Please design the cap for the menu keys of our compressor's controller. It passes a fingertip's push, about 2 N, to the switch behind it.

Datum: the key's centre on the inner face of the bezel, z toward the operator.

- Bezel: 2.5 mm thick, with a window of 13.6 x 12.6 mm at z = 0 that is 0.1 mm smaller at the front.
- Film on the bezel's front: 0.3 mm thick, with a window of 14.2 x 13.2 mm.
- Switch: its plunger, 3.5 mm across, ends at z = -1, travels 1 mm and pushes the cap back.
- Room: behind the bezel a screw post comes within 8 mm of the middle key's centre, on the display's side.

The cap goes in from behind and must not come out at the front. Pressed home, it must still stand above the film. The rooms are dusty, at 5 to 40 °C.

Five per controller make 2,000 a year; start and stop add 800 of the same cap in other colours.

With 2,800 caps a year from one shape, a mould is worth its cost. ABS is moulded in three colours in the same cavity.

- **Body 13 x 12 mm.** It has 0.3 mm of play all round in the bezel's window, and 1 degree of draft.
- **Height 4.1 mm above the datum.** The key stands 1.3 mm above the film, and 0.3 mm when pressed home.
- **Collar 15 x 14 mm, 1 mm thick.** It overlaps the window by 0.7 mm a side, so the key cannot come out, and it shuts the gap from behind. The gate sits on it, out of sight.
- **Hollow, with 1.5 mm walls.** A solid block would sink at the face the operator sees.
- **Tube in the hollow, 2.8 mm outside and 1.2 mm inside.** Its tip lies at z = -1, right on the plunger, so no travel is lost. A solid pin of 2 mm with a radius of 0.7 mm at its root would make a lump about 2.5 mm thick behind a face of 1.5 mm, and the face would show a sink mark in its middle. The tube is hollow up to the face's 1.5 mm wall, and its own wall is about 0.8 mm, roughly half the face's, so the plastic is nowhere thicker than about 1.7 mm at its root. A radius of 0.25 mm there lets the plastic flow in and avoids a sharp notch.

The part in FreeCAD (millimetres):

```python
"""Menu key. Its collar, under z = 0, lies behind the bezel's wall; the tube in its hollow stands on the switch."""

import math

import FreeCAD as App
import Part
from FreeCAD import Vector

SHELL_WALL = 2.5
KEY_W = 13
KEY_H = 12
KEY_PROUD = 1.6
MOULD_DRAFT = 1
RIB_DRAFT = 0.6
ROOT_R = 0.7
TUBE_D = 2.8
TUBE_BORE = 1.2  # leaves a wall of about half the face's, so that the face doesn't sink
TUBE_ROOT_R = 0.25


def rounded_rectangle(w, h, r, z):
    """Wire of a rounded rectangle, centred on the z axis."""
    x, y = w / 2, h / 2
    cx, cy = x - r, y - r
    up = Vector(0, 0, 1)
    return Part.Wire([
        Part.makeLine(Vector(x, -cy, z), Vector(x, cy, z)),
        Part.makeCircle(r, Vector(cx, cy, z), up, 0, 90),
        Part.makeLine(Vector(cx, y, z), Vector(-cx, y, z)),
        Part.makeCircle(r, Vector(-cx, cy, z), up, 90, 180),
        Part.makeLine(Vector(-x, cy, z), Vector(-x, -cy, z)),
        Part.makeCircle(r, Vector(-cx, -cy, z), up, 180, 270),
        Part.makeLine(Vector(-cx, -y, z), Vector(cx, -y, z)),
        Part.makeCircle(r, Vector(cx, -cy, z), up, 270, 360),
    ])


def pad(w, h, r, z0, z1, taper):
    """Rounded rectangle, extruded from z0 to z1."""
    inset = (z1 - z0) * math.tan(math.radians(taper))
    outline = rounded_rectangle(w, h, r, z0)
    end = rounded_rectangle(w - 2 * inset, h - 2 * inset, r - inset, z1)
    return Part.makeLoft([outline, end], True, True)


def moulded_posts(d, places, root, tip, taper=RIB_DRAFT):
    """Round posts, or holes, with draft from their root."""
    length = abs(tip - root)
    tip_r = d / 2 - length * math.tan(math.radians(taper))
    return [
        Part.makeCone(d / 2, tip_r, length, Vector(x, y, root), Vector(0, 0, tip - root))
        for x, y in places
    ]


top, wall = SHELL_WALL + KEY_PROUD, 1.5
key = pad(KEY_W, KEY_H, 2, 0, top, MOULD_DRAFT)
key = key.makeFillet(0.6, [e for e in key.Edges if abs(e.CenterOfMass.z - top) < 0.01])
key = key.fuse(pad(KEY_W + 2, KEY_H + 2, 2, -1, 0, MOULD_DRAFT))
key = key.cut(pad(KEY_W - 2 * wall, KEY_H - 2 * wall, 1, -1, top - wall, MOULD_DRAFT))
key = key.makeFillet(ROOT_R, [e for e in key.Edges if abs(e.CenterOfMass.z - (top - wall)) < 0.01])
key = key.fuse(moulded_posts(TUBE_D, [(0, 0)], top - wall, -1))
key = key.cut(moulded_posts(TUBE_BORE, [(0, 0)], -1, top - wall)).removeSplitter()
key = key.makeFillet(TUBE_ROOT_R, [e for e in key.Edges if e.CenterOfMass.distanceToPoint(Vector(0, 0, top - wall)) < TUBE_D / 2])

result = key
Part.show(result)
```
